At the top of a drone's mast, a GPS receiver needs a level seat with an open view of the sky.

- Receiver: round, up to 40 mm across, fixed with adhesive foam.
- The mast ends in two upright cheeks, 2 mm thick, with inner faces at y = ±13 mm from the seat's centre. Each has one tab at x = 0, 8 mm long and 2 mm high, pointing up.
- Two posts between the cheeks take M2.5 screws from above at (0, ±9) mm. Their heads are 1.4 mm high.
- The tabs must not stand above the seat.
- Load: the receiver only, with rotor vibration, outdoors.
- 300 a year.

A disc of 44 mm gives the 40 mm receiver a 2 mm margin all round. It carries next to nothing, so it is routed from phenolic laminate. The sheet is 2 mm thick, which brings the tabs flush with the top.

Two slots, 9.6 × 2.2 mm with round ends, locate the disc on the cheeks and keep it from turning. More than 6 mm of rim remains outside them. Two 2.7 mm holes take the screws that hold it down.

The screw heads stand 1.4 mm proud under the receiver. The foam therefore has to be thicker than that, and be cut out round them to lie flat. On thinner foam the receiver would stand on the heads, cut-outs or not. Countersinking would have left little of a 2 mm sheet.

CAD program (FreeCAD, mm):

```python
"""GPS pad."""

import FreeCAD as App
import Part
from FreeCAD import Vector

PLATE_T = 2
CLEAR = 2.7
TAB = 8
TAB_PLAY = 0.2
SPAN = 26  # between the inner faces of the mast's cheeks
PAD_POST_Y = 9
PAD_D = 44


def quartered(*points):
    """The points with their mirror images in both axes."""
    return sorted({(i * x + 0.0, j * y + 0.0) for x, y in points for i in (1, -1) for j in (1, -1)})


def tab_slot():
    """A slot along x whose round ends locate a tab's corners."""
    x = (TAB - 3 * TAB_PLAY) / 2
    r = (PLATE_T + TAB_PLAY) / 2
    edges = [
        Part.LineSegment(Vector(-x, -r, 0), Vector(x, -r, 0)).toShape(),
        Part.Arc(Vector(x, -r, 0), Vector(x + r, 0, 0), Vector(x, r, 0)).toShape(),
        Part.LineSegment(Vector(x, r, 0), Vector(-x, r, 0)).toShape(),
        Part.Arc(Vector(-x, r, 0), Vector(-x - r, 0, 0), Vector(-x, -r, 0)).toShape(),
    ]
    return Part.Face(Part.Wire(edges))


def mast_head_holes():
    holes = []
    for x, y in quartered((0, PAD_POST_Y)):
        holes.append(Part.makeCylinder(CLEAR / 2, PLATE_T, Vector(x, y, 0)))
    for x, y in quartered((0, (SPAN + PLATE_T) / 2)):
        holes.append(tab_slot().translated(Vector(x, y, 0)).extrude(Vector(0, 0, PLATE_T)))
    return holes


pad = Part.makeCylinder(PAD_D / 2, PLATE_T)
pad = pad.cut(mast_head_holes())

result = pad
Part.show(result)
```
